Eight motor controllers in a sealed underwater housing give off 17 W together, and the only cold surface within reach is the inner face of an end flange. This piece carries them and leads their heat there, with a rise of no more than 30 K. From that face and the housing's axis: the flange has M3 threads, 7 deep, at x = ±45.8, z = ±10.6. A board stands 80 away, and a tube of 104.16 bore slides over everything. Each controller is 17 × 32 × 5 with a flat metal base and two M2.5 holes, 11 apart across and 10 apart along; its terminals face the flange. Wires from ports 16 and 36 mm off the axis come through the flange's 88 mm opening and must reach controllers above and below. One per vehicle, 50 vehicles a year.

Heat has to travel along the piece, so I want solid 6061 without a joint. It is milled from flat bar on both faces, which leaves the plate and its two feet in one.

Four controllers sit on each face at x = ±11 and ±32, at the far end of a plate 98 wide and 62 long. The plate is 6 thick: an M2.5 × 10 screw goes 5 into it and doesn't reach the controller opposite. The two faces' threads are staggered so that they miss each other.

A window 50 wide and 28 long next to the flange lets the wires through. It leaves two legs of 24 × 6, and they cost 17 × 0.028 / (167 × 0.000288) = 10 K. With spreading and the joint I estimate 25 K in all, to be tested.

Each foot is 8 thick and 30 high, for two M3 screws and heat paste. Its corners lie at a radius of 51.2, inside the tube's 52.1.

The model, in CadQuery:

```python
"""Heat plate. Leads the controllers' 17 W into the flange through two feet, bedded in heat paste: about 25 K.
The housing's axis is the y axis; the flange's inner face lies at y = 91.9, and the plate runs from it toward -y."""

from math import cos, radians, sin
import cadquery as cq

SIDES = (1, -1)
CORNERS = [(1, -1), (-1, -1), (1, 1), (-1, 1)]


def mirrored(half):
    """A closed outline from its right half."""
    return half + [(-x, *rest) for x, *rest in reversed(half) if x]


def four(x, y):
    return [(sx * x, sy * y) for sx, sy in CORNERS]


THRUSTER_NAMES = [f"{'front' if sy < 0 else 'rear'} {kind} {sx}" for kind in ("level", "upright") for sx, sy in CORNERS]
TUBE_L = 300
PLUG_L = 19.1
MAIN_Y = -39
TRAY_R = 47
PLATE_SCREW_ANGLE = 13
PLATE_SCREWS = four(TRAY_R * cos(radians(PLATE_SCREW_ANGLE)), TRAY_R * sin(radians(PLATE_SCREW_ANGLE)))
FLANGE_IN = MAIN_Y + TUBE_L / 2 - PLUG_L
HEAT_T, HEAT_X, HEAT_L, HEAT_FOOT, HEAT_WINDOW = 6, 49, 62, (8, 30), (25, 28, 8)  # foot: thick, high; window: out to x, long, radius
ESC = (17, 32, 5)
ESC_X = (11, 32)
ESC_HOLES = [(5.5, -12), (-5.5, -2)]
ESC_Y = FLANGE_IN - HEAT_L + ESC[1] / 2
ESC_SPOTS = {"front level": (ESC_X[0], -1), "front upright": (ESC_X[1], -1), "rear level": (ESC_X[1], 1), "rear upright": (ESC_X[0], 1)}  # x, and above or below the plate
ESC_SEATS = [(int(name[-2:]) * x, up) for name in THRUSTER_NAMES for x, up in [ESC_SPOTS[name[:-2].strip()]]]
ESC_THREADS = [(x + up * u, ESC_Y + v) for x, up in ESC_SEATS for u, v in ESC_HOLES]


def heat_plate_shape():
    x, long, radius = HEAT_WINDOW
    corners = mirrored([(HEAT_X, FLANGE_IN - HEAT_L), (HEAT_X, FLANGE_IN), (x, FLANGE_IN), (x, FLANGE_IN - long)])
    return (
        cq.Workplane("XY")
        .polyline(corners)
        .close()
        .extrude(HEAT_T / 2, both=True)
        .edges("|Z and (not <Y) and (not >Y)")  # the window's inner corners
        .fillet(radius)
    )


thick, high = HEAT_FOOT
flange_face = cq.Workplane("XZ", origin=(0, FLANGE_IN, 0))  # extrudes toward -y

feet = flange_face.pushPoints([(s * (HEAT_X - thick / 2), 0) for s in SIDES]).rect(thick, high).extrude(thick)
screw_holes = flange_face.pushPoints(PLATE_SCREWS).circle(3.2 / 2).extrude(thick)
threads = cq.Workplane("XY").pushPoints(ESC_THREADS).circle(2.5 / 2).extrude(HEAT_T, both=True)

result = heat_plate_shape().union(feet).cut(screw_holes).cut(threads)
```
